This is the floor of the film carriage on a pallet wrapper. It carries the film roll and the lower ends of all rollers. Positions are (x, y) in mm: x from the carriage's middle, y rearward from the front face of its upright back plate.

- Back plate: 4.8 mm steel, stands on this part from x = -275 to 75.
- Roll spindle: M10 screw from below at (170, 143); roll 20 kg.
- Two bearing cups with 40 mm spigots at (-85, 83) and (-175, 153), each with three M5 screws on a 61 mm circle.
- Three roller rods, M6 screws: (-30, 228), (-238, 76), (-240, 233).
- A foot guard hangs below on four 9.5 mm sleeves that must slide: (-250, 28), (-195, 240), (120, 30), (200, 200).
- Two M12 x 1 switches: (-258, 153), (60, 128).
- Film loads a roller with 150 N. Yearly need: 1,500.

The film roll hangs out beyond the end of the back plate, so it bends this plate most. From the plate's end to the spindle is about 172 mm: 200 N x 0.172 m = 34 N m. Over a 100 mm strip of 7.94 mm steel that is about 33 MPa. The thickness also gives the two switches eight turns of M12 x 1 thread, so they screw straight in.

One flat piece of S235 holds every axis, and the laser places all holes in one cut. The cups' holes are 40.3 mm, so the spigots drop in. The guard's sleeves get 11.5 mm holes, loose enough to slide when the guard tilts.

The outline is 531 x 266 mm. It runs 6 mm past the back plate's front and side for a weld, and swells round the spindle with 70 mm corners so that nothing sharp sticks out near people's legs.

No bends are needed: the upright back plate stiffens it.

The part in CadQuery (millimetres):

```python
"""Carriage base plate. The back plate's front face, y = 0 in the brief, lies at y = 192 here; this plate's underside is at z = 45."""

import math
import cadquery as cq

T8 = 7.94
CLEAR = {3: 3.4, 4: 4.5, 5: 5.5, 6: 6.6, 8: 9, 10: 11, 12: 13.5}
PIN_PLAY = 0.3  # a pin in a cut hole
BACK_Y = 192
BASE_Z = 45
BASE_TOP = BASE_Z + T8
ROLLERS = [(-85, 275), (-175, 345)]  # slow, fast
IDLERS = [(-30, 420), (-238, 268), (-240, 425)]  # entry, sensing, exit
SPINDLE = (170, 335)
CUP_PCD = 61
GEAR_PILOT = 40
CARRIAGE_RIGHT = -275
TRIP_HANGERS = [(-250, 220), (-195, 432), (120, 222), (200, 392)]
TRIP_SWITCHES = [(-258, 345), (60, 320)]


def polar(r, angle, centre=(0, 0)):
    return centre[0] + r * math.cos(math.radians(angle)), centre[1] + r * math.sin(math.radians(angle))


def circle_of(count, diameter, start=0, centre=(0, 0)):
    return [polar(diameter / 2, start + k * 360 / count, centre) for k in range(count)]


CUP_SCREWS = [p for centre in ROLLERS for p in circle_of(3, CUP_PCD, 90, centre)]
# (x, y, corner radius)
BASE_PLAN = [(CARRIAGE_RIGHT - 6, BACK_Y - 6, 12), (110, BACK_Y - 6, 30), (SPINDLE[0] + 80, SPINDLE[1] - 45, 70), (SPINDLE[0] + 80, SPINDLE[1] + 70, 70), (-10, 452, 30), (CARRIAGE_RIGHT - 6, 452, 36)]

plate = (
    cq.Workplane("XY", origin=(0, 0, BASE_Z))
    .polyline([(x, y) for x, y, _ in BASE_PLAN])
    .close()
    .extrude(T8)
)
for x, y, radius in BASE_PLAN:
    corner = cq.selectors.NearestToPointSelector((x, y, BASE_Z + T8 / 2))
    plate = plate.edges(corner).fillet(radius)

plate = (
    plate.faces(">Z")
    .workplane(origin=(0, 0, BASE_TOP))
    .pushPoints(ROLLERS)
    .hole(GEAR_PILOT + PIN_PLAY)
    .pushPoints(CUP_SCREWS)
    .hole(CLEAR[5])
    .pushPoints(IDLERS)
    .hole(CLEAR[6])
    .pushPoints([SPINDLE])
    .hole(CLEAR[10])
    .pushPoints(TRIP_HANGERS)
    .hole(11.5)
    .pushPoints(TRIP_SWITCHES)
    .hole(12)
)

result = plate
```
